A folding conveyor has a linkage on each side; cross members at five pivots keep the two the same distance apart. 25,000 a year. Positions are from the conveyor's centre plane.

- At each side the member meets a hollow pivot: inner end at 165.5 mm, outer end at 176.9 mm, bore 5.3 mm, rounded out to 6.5 mm at the inner end.
- M5 lock nuts, 6.2 mm high, go on outside the pivots and are tightened to 3 N m.
- Tightening must not draw the linkages together.
- During assembly the second linkage is slid on over the members' free ends.
- Indoor use, exposed to sawdust.

The spacing comes from two shoulders on the rod, not from how far a nut is turned. The body is 8 mm in diameter and 331 mm long, ending exactly at the pivots' inner ends. The M5 ends run on 19 mm: through the 11.4 mm pivot and the 6.2 mm nut, with 1.4 mm showing.

Only the last 11 mm is threaded, which reaches a little inside the pivot so the nut cannot run out of thread. A 0.6 mm chamfer helps the second linkage on.

At 3 N m the nut pulls about 3,000 N. That is 211 MPa on the thread's 14.2 mm², and about 175 MPa on the 17.1 mm² where the shoulder meets the pivot. Drawn free-cutting steel, 11SMnPb30, suits turning shoulders and threads at both ends. Zinc plating keeps off rust.

The part in CadQuery (millimetres):

```python
"""Tie rod."""

import cadquery as cq

WIDTH = 440
LEG = 40
BRACKET_T = 3
BED_PLAY = 0.1  # between the bracket on each of the conveyor's legs and the pivots' outer ends
LINK_T = 2.5
RIVET_HEAD_T = 3
RIVET_TAIL_T = 0.4
FACE_PLAY = 0.1  # at each face of a link on its rivet
SHIM_T = 1
ROD_D, ROD_END = 8, 19
ROD_CHAMFER = 0.6
M5 = 5
WASHER_T = 1.6
LEG_Y = (WIDTH - LEG) / 2
FACE_Y = LEG_Y - LEG / 2  # the legs' inner faces
BRACKET_Y = FACE_Y - BRACKET_T
BACK = SHIM_T / 2 + FACE_PLAY  # from a linkage's middle to the back of a link
RIVET_GRIP = 2 * (BACK + LINK_T + FACE_PLAY)  # from the head to the shoulder
HEAD_Y = BRACKET_Y - BED_PLAY  # the rivets' outer ends
LINK_Y = HEAD_Y - RIVET_HEAD_T - RIVET_GRIP / 2  # the middle of each linkage
WASHER_Y = LINK_Y - RIVET_GRIP / 2 - WASHER_T
TAIL_Y = WASHER_Y - RIVET_TAIL_T  # the rivets' inner ends, on which the rod's shoulders seat

rod = (
    cq.Workplane("XY")
    .cylinder(2 * (TAIL_Y + ROD_END), M5 / 2)
    .edges("%CIRCLE")
    .chamfer(ROD_CHAMFER)
    .union(cq.Workplane("XY").cylinder(2 * TAIL_Y, ROD_D / 2))
)

result = rod
```
